Job: hang the gearmotor that rocks the abdomen under the spider's spine. Take the motor's shaft as the datum; it is level and points left. The spine is a 40 by 60 tube running fore and aft, with 4 mm corners. Its underside is 60 above the shaft, and its left face is in line with the motor's mounting face. The motor has a round gearbox of 92, a 36 mm pilot and four M6 threads on a 56 mm square. A Hall switch lies on the crank's side, from 26 to 54 ahead of the shaft, with its M4 screw at 48. The crank's rod pushes up or pulls down with 1.7 kN if the drive jams, in a plane 46 left of the mounting face. It sits inside the body, damp but not wet. We need 20 a year.

Because the spine's side and the motor's face are in one plane, a flat plate does the job without a bend. It is 5 mm S355, laser-cut to 105 by 155.

It reaches 110 above the shaft, so it laps the spine by 50 and stops 10 below the tube's top, where a fillet weld still finds flat steel. Forward it extends 60, to carry the Hall switch; aft and below, 45 is enough for the motor.

The jam load acts 43.5 from the plate's middle and bends it below the spine: 1.7 kN there is 74 N m over 437 mm³, about 170 MPa, half of yield.

The pilot hole is 36.5, the four screw holes are 6.6, and the switch's M4 hole is drilled and tapped. The plate is painted after welding.

CAD program (CadQuery, mm):

```python
"""Motor plate. The origin is where the shaft's axis meets the motor's mounting face; x points ahead, y down and z left, along the shaft."""

import cadquery as cq

SPINE_TUBE = {"type": "box", "w": 40, "h": 60, "wall": 2, "r": 4}
PLATE = 5
CLEAR = {4: 4.5, 5: 5.8, 6: 6.6, 8: 9, 10: 11, 12: 13}  # clearance holes by thread
SPINE_Z = 1210
SPINE_TOP = SPINE_Z + SPINE_TUBE["h"]
BIG_OUTPUT = {"pilot": 36}
BIG_HOLES = tuple((x, y) for x in (-28, 28) for y in (-28, 28))
ABDOMEN_MOTOR = {"output": BIG_OUTPUT, "screw": 6, "holes": BIG_HOLES}
HALL_SCREW = 48
ABDOMEN_MOTOR_Z = 1150

TAPPED = {
    "motor_plate": (4, [(HALL_SCREW, 0)]),
}


def motor_holes(motor, thickness):
    return (
        cq.Workplane("XY")
        .circle(motor["output"]["pilot"] / 2 + 0.25)
        .pushPoints(motor["holes"])
        .circle(CLEAR[motor["screw"]] / 2)
        .extrude(thickness)
    )


width, height = 105, 45 + SPINE_TOP - 10 - ABDOMEN_MOTOR_Z
outline = (
    cq.Workplane("XY", origin=(-45, 45 - height, 0))
    .box(width, height, PLATE, centered=False)
    .edges("|Z")
    .fillet(10)
)

thread, places = TAPPED["motor_plate"]
tapped = cq.Workplane("XY").pushPoints(places).circle(thread / 2).extrude(PLATE)

result = outline.cut(motor_holes(ABDOMEN_MOTOR, PLATE)).cut(tapped)
```
